Joins two spray booms through a tilting head, and leads their hoses and cables. Distances are in mm along the axis from the head's middle.

- Bearings 25 × 37 × 7 at 39 to 46 on both sides; lip seals for 25 mm at 48 to 52.
- Boom hubs, bore 25, from 54 to 90 on both sides, each with a low key 5 × 3 × 28.
- Drive gear 8 wide at +23 to +31, on a slip ring of 30 mm bore that lets go at 15 N m.
- A sensor at +19 must find one angle.
- Two 4 mm hoses and two 4.5 mm leads enter between −38 and −5. One of each leaves at each end. A flared plastic bush, 31.8 × 12.8 mm where it is glued into the shaft, lines their way in.
- Turns 90° either way.
- Load on a boom's end, 460 out: 200 N backwards, or 210 N up or down.
- 50 a year.

The lines have to run inside, so the shaft is a tube: 25 mm outside at the bearings, with a 16 mm bore that takes a hose and a lead side by side. The larger load gives 210 × 0.414 = 87 N m at the bearing's outer face, or 68 MPa before keyways and window are counted. Turned C45 has ample margin, and nickel keeps off rust.

Between the bearings it thickens to 28 mm, which forms one bearing's shoulder. There a window 32 × 13 mm takes the bush, which keeps the lines off the steel edges, and lets them in on the side away from the gear.

The gear's slip ring sits on a 30 mm seat, between a 36 mm collar and a circlip groove. The collar also holds a 4 mm pin for the sensor. Each end has a closed keyway 1.9 mm deep, shallow enough to leave wall over the bore. The ends are chamfered inside for the lines.

CAD program (OpenSCAD, mm):

```openscad
// Cross shaft.

$fn = 96;
eps = 0.01;

DRUM_INSIDE = 39;
HEAD_BEARING = [25, 37, 7];
SHAFT_END = 90;
SHAFT_BORE = 16;
SHAFT_BODY = 28;
CLUTCH_D = 30;
CLUTCH_COLLAR_D = 36;
CLUTCH_COLLAR = [15, 23];
WINDOW_Z = -21.5;
WINDOW_L = 32;
WINDOW_W = 13;
HUB_KEY_W = 5;
HUB_KEY_L = 28;
HUB_KEY_DEEP = 1.9;
GEAR_W = 8;
HOME_PIN_Z = 19;
BOOM_FROM = 54;
DOWEL_HOLE = 3.98;
LEAD_IN = 0.5;  // chamfer
CHAMFER = 1;
K6 = 0.01;  // the interference of a bearing ring
SLIP = 0.03;  // a keyed hub on its shaft

HUB_KEY_Z = (BOOM_FROM + SHAFT_END) / 2;
CLUTCH_GEAR = CLUTCH_COLLAR[1];
SHAFT_GROOVE = [28.6, CLUTCH_GEAR + GEAR_W, CLUTCH_GEAR + GEAR_W + 1.6];  // DIN 471

seat_r = (HEAD_BEARING[0] + K6) / 2;
hub_r = (HEAD_BEARING[0] - SLIP) / 2;
body = SHAFT_BODY / 2;
bore = SHAFT_BORE / 2;
step = DRUM_INSIDE + HEAD_BEARING[2] + 1;
clutch = CLUTCH_D / 2;
collar = CLUTCH_COLLAR_D / 2;

module slot(length, width) {
    hull()
        for (side = [-1, 1])
            translate([side * (length - width) / 2, 0])
                circle(d = width);
}

module outer_groove(d, low, high) {
    rotate_extrude()
        translate([d / 2, low])
            square([3, high - low]);
}

// A closed keyway along z, on the +x side of a shaft.
module keyway(z, length, width, floor_x) {
    translate([floor_x, 0, z])
        rotate([0, 90, 0])
            linear_extrude(2 * width)
                slot(length, width);
}

// Half section as (radius, z) corners.
module shaft_blank() {
    rotate_extrude()
        polygon([
            [bore, -SHAFT_END + LEAD_IN],
            [bore + LEAD_IN, -SHAFT_END],
            [hub_r - CHAMFER, -SHAFT_END],
            [hub_r, -SHAFT_END + CHAMFER],
            [hub_r, -step],
            [seat_r, -step + 1],
            [seat_r, -DRUM_INSIDE],
            [body, -DRUM_INSIDE],
            [body, CLUTCH_COLLAR[0]],
            [collar - LEAD_IN, CLUTCH_COLLAR[0]],
            [collar, CLUTCH_COLLAR[0] + LEAD_IN],
            [collar, CLUTCH_GEAR - LEAD_IN],
            [collar - LEAD_IN, CLUTCH_GEAR],
            [clutch, CLUTCH_GEAR],
            [clutch, DRUM_INSIDE - CHAMFER],
            [clutch - CHAMFER, DRUM_INSIDE],
            [seat_r, DRUM_INSIDE],
            [seat_r, step - 1],
            [hub_r, step],
            [hub_r, SHAFT_END - CHAMFER],
            [hub_r - CHAMFER, SHAFT_END],
            [bore + LEAD_IN, SHAFT_END],
            [bore, SHAFT_END - LEAD_IN]
        ]);
}

difference() {
    shaft_blank();

    for (z = [HUB_KEY_Z, -HUB_KEY_Z])
        keyway(z, HUB_KEY_L, HUB_KEY_W, HEAD_BEARING[0] / 2 - HUB_KEY_DEEP);
    keyway(WINDOW_Z, WINDOW_L, WINDOW_W, 0);  // the way in for hoses and cables

    // home pin
    translate([0, 0, HOME_PIN_Z])
        rotate([0, 90, 0])
            cylinder(d = DOWEL_HOLE, h = collar + eps);

    outer_groove(SHAFT_GROOVE[0], SHAFT_GROOVE[1], SHAFT_GROOVE[2]);
}
```
